We need one hub that takes the torque off every gearmotor in a tracked robot. The shaft is 14 mm and stands 24 mm out of the motor. It has a DIN 6885 key 5 x 5 x 20 whose middle is 13.5 mm from the motor's face. The hub may start 6 mm from that face and must end with the shaft. So it is on the two track motors; on the four flipper motors a slip clutch sets shaft end, key and hub 10 mm further out.

It drives one of two partners, both with a slot 8 mm wide across the axis. One is a floating bronze ring with a 26 mm bore, whose slot overlaps the drive by 5.3 mm. The other is a steel cup with a 24 mm bore that has to be centred on the hub; its slot is 6 mm deep and its outside 32 mm, and over the slot's depth its bore is widened to 26 mm. Both slots face the motor.

The worst torque is 30 N m, from a holding brake. Joints are greased but see some damp. Each robot has six, so 60 a year.

A single hub for both partners means one set-up for all 60. It is turned from quenched and tempered 42CrMo4, the keyway is broached and the dogs are milled; nickel keeps rust off.

Two dogs stand at the motor end, 32 mm across, 6 high and 7.9 wide, so they slide in the 8 mm slots. On the bronze ring they touch from radius 13 to 16 over 5.3 mm: 30 N m is 1030 N a dog, about 65 MPa. The dogs' feet are rounded to 1.5 mm.

Beyond them the body is 23.9 mm, which centres the cup with 0.1 mm of play and passes freely through the ring. Over the keyway 2.65 mm of wall remain. That would hold as much thread as an M3 nut, but a 3 mm set screw on the key would stand 0.05 mm out of the body and touch the cup's bore. So the M3 set screw goes in through a dog, where the metal is thickest, and bears on the key. The hub is 18 mm long and ends flush with the shaft.

The part in FreeCAD (millimetres):

```python
"""Drive hub. z = 0 is its motor end, 6 mm from a track motor's face and 16 mm from a flipper motor's; z runs away from the motor."""

import FreeCAD as App
import Part
from FreeCAD import Vector

EDGE = 0.4
MOTOR_KEY_SHAFT, MOTOR_KEY_WIDTH, MOTOR_KEY_HUB = 14, 5, 2.3  # DIN 6885 A; hub is the keyway's depth
DOG_W = 8
DOG_H = 6
DOG_D = 32
DOG_PLAY = 0.1
DRIVE_HUB_D = 24
DRIVE_HUB_L = 18
RING_R = 1.5
SCREW_D = 3


def dog_outline():
    """The hub's round and its two dogs, DOG_H high, with rounded inner corners."""
    width = DOG_W - DOG_PLAY
    outline = Part.makeCylinder((DRIVE_HUB_D - DOG_PLAY) / 2, DOG_H)
    outline = outline.fuse(Part.makeBox(DOG_D + 2, width, DOG_H, Vector(-DOG_D / 2 - 1, -width / 2, 0))).removeSplitter()
    corners = [
        e for e in outline.Edges
        if abs(e.CenterOfMass.z - DOG_H / 2) < 0.01 and abs(e.CenterOfMass.x) < DOG_D / 2 and abs(e.CenterOfMass.y) > 1
    ]
    return outline.makeFillet(RING_R, corners)


# The dogs, with a lead-in on their outside edges; the disc's seam is turned away from them
disc = Part.makeCylinder(DOG_D / 2, DOG_H)
disc = disc.makeChamfer(EDGE, [e for e in disc.Edges if isinstance(e.Curve, Part.Circle)])
dogs = disc.rotated(Vector(0, 0, 0), Vector(0, 0, 1), 90).common(dog_outline())

body = Part.makeCylinder((DRIVE_HUB_D - DOG_PLAY) / 2, DRIVE_HUB_L - DOG_H, Vector(0, 0, DOG_H))
body = body.makeChamfer(EDGE, [e for e in body.Edges if e.CenterOfMass.z > DRIVE_HUB_L - 0.01])
hub = body.fuse(dogs).removeSplitter()

# Bore with a lead-in at both ends
bore_r = MOTOR_KEY_SHAFT / 2
hub = hub.cut(Part.makeCylinder(bore_r, DRIVE_HUB_L))
hub = hub.cut(Part.makeCone(bore_r + EDGE, bore_r, EDGE))
hub = hub.cut(Part.makeCone(bore_r, bore_r + EDGE, EDGE, Vector(0, 0, DRIVE_HUB_L - EDGE)))

# Keyway
hub = hub.cut(Part.makeBox(bore_r + MOTOR_KEY_HUB, MOTOR_KEY_WIDTH, DRIVE_HUB_L, Vector(0, -MOTOR_KEY_WIDTH / 2, 0)))

# its set screw bears on the key
hub = hub.cut(Part.makeCylinder(SCREW_D / 2, DOG_D / 2, Vector(bore_r, 0, DOG_H / 2), Vector(1, 0, 0)))

result = hub
Part.show(result)
```
